Plates are loaded by hand through the front of an upright magazine, and this door closes it and guides the stack's front at x = 43.45. Measure from the magazine's middle, with z = 0 on top of its foot. The door turns through 110° on two 3 mm pins at (46.3, 68.5), which end at z = 10 and z = 469, between a washer at z = 0.5 and a bracket at z = 479. Below z = 0 the foot's front face lies at x = 50.3, cut away between y = -28 and 28, and holds a 5 mm magnet centred at y = -34, z = -7. Stacks of up to 6 kg rise past the door from below, so no edge may catch a plate. Opening may take 20 N at most. It is wiped with ethanol. 600 a year.

Ferritic 430 stainless needs no paint and is drawn by a magnet without an added plate, so the whole door is one bent sheet, 1.2 mm thick and 478 mm high.

One edge is curled 270° round the pins with a 3.3 mm bore, which saves a hinge. The leaf then runs flat at the guide line from y = 68 to about -4. There it jogs out 6.85 mm through two 45° bends to an 18 mm strip, which stands clear of the plates as a finger grip.

A tab, 16 x 15 mm, hangs from the free corner of that strip and closes on the foot's front face. It runs from y = -39 to -23, 8 mm past the strip's edge, so it covers the whole magnet. The opening force has to be tried.

The lower inside edge is ground back 0.8 mm over 2.2 mm of height, so a rising plate slides in.

CAD program (CadQuery, mm):

```python
"""Magazine door. Here z = 0 is the leaf's lower edge, which sits on the washer 0.5 mm above the top of the foot."""

from math import cos, pi, radians, sin
import cadquery as cq

GUIDE = (86.9, 129.2)  # for the SBS plate, between a magazine's ribs and door
BEND_R = 1.5
MAG_SIDE = 72
SILL_X = 50.3
DOOR_T = 1.2
DOOR_H = 478
DOOR_EDGE = -31
DOOR_GRIP = 18
CURL_R = 1.65
PIVOT = (GUIDE[0] / 2 + DOOR_T + CURL_R, 68.5)
DOOR_TAB = (16, 15)
DOOR_LEAD = (0.8, 2.2)


def polar(centre, r, angle):
    return centre[0] + r * cos(radians(angle)), centre[1] + r * sin(radians(angle))


def door_strip():
    """Section of the bent sheet: grip, slope, leaf and the curl around the pivot."""
    r, offset = BEND_R + DOOR_T / 2, SILL_X - GUIDE[0] / 2
    slope = (offset - 2 * r * (1 - cos(pi / 4))) / sin(pi / 4)
    grip_end = DOOR_EDGE + DOOR_GRIP
    leaf_start = grip_end + (2 * r + slope) * sin(pi / 4)
    bend_1 = (SILL_X - BEND_R, grip_end)
    bend_2 = (GUIDE[0] / 2 + DOOR_T + BEND_R, leaf_start)
    inner, outer = BEND_R, BEND_R + DOOR_T
    curl_outer = CURL_R + DOOR_T
    return (
        cq.Workplane("XY")
        .moveTo(SILL_X + DOOR_T, DOOR_EDGE)
        .lineTo(*polar(bend_1, outer, 0))
        .threePointArc(polar(bend_1, outer, 22.5), polar(bend_1, outer, 45))
        .lineTo(*polar(bend_2, inner, 225))
        .threePointArc(polar(bend_2, inner, 202.5), polar(bend_2, inner, 180))
        .lineTo(*polar(PIVOT, CURL_R, 180))
        .threePointArc(polar(PIVOT, CURL_R, 45), polar(PIVOT, CURL_R, -90))
        .lineTo(*polar(PIVOT, curl_outer, -90))
        .threePointArc(polar(PIVOT, curl_outer, 45), polar(PIVOT, curl_outer, 180))
        .lineTo(*polar(bend_2, outer, 180))
        .threePointArc(polar(bend_2, outer, 202.5), polar(bend_2, outer, 225))
        .lineTo(*polar(bend_1, inner, 45))
        .threePointArc(polar(bend_1, inner, 22.5), polar(bend_1, inner, 0))
        .lineTo(SILL_X, DOOR_EDGE)
        .close()
    )


door = door_strip().extrude(DOOR_H)

# tab for the magnet
tab = (
    cq.Workplane("XY", origin=(SILL_X, DOOR_EDGE, -DOOR_TAB[1]))
    .box(DOOR_T, *DOOR_TAB, centered=(False, True, False))
)
door = door.union(tab)

# lead-in for a rising stack
x, (out, up) = GUIDE[0] / 2, DOOR_LEAD
lead = (
    cq.Workplane("XZ")
    .polyline([(x - out, 0), (x + out, 0), (x - out, 2 * up)])
    .close()
    .extrude(MAG_SIDE, both=True)
)
door = door.cut(lead)

result = door
```
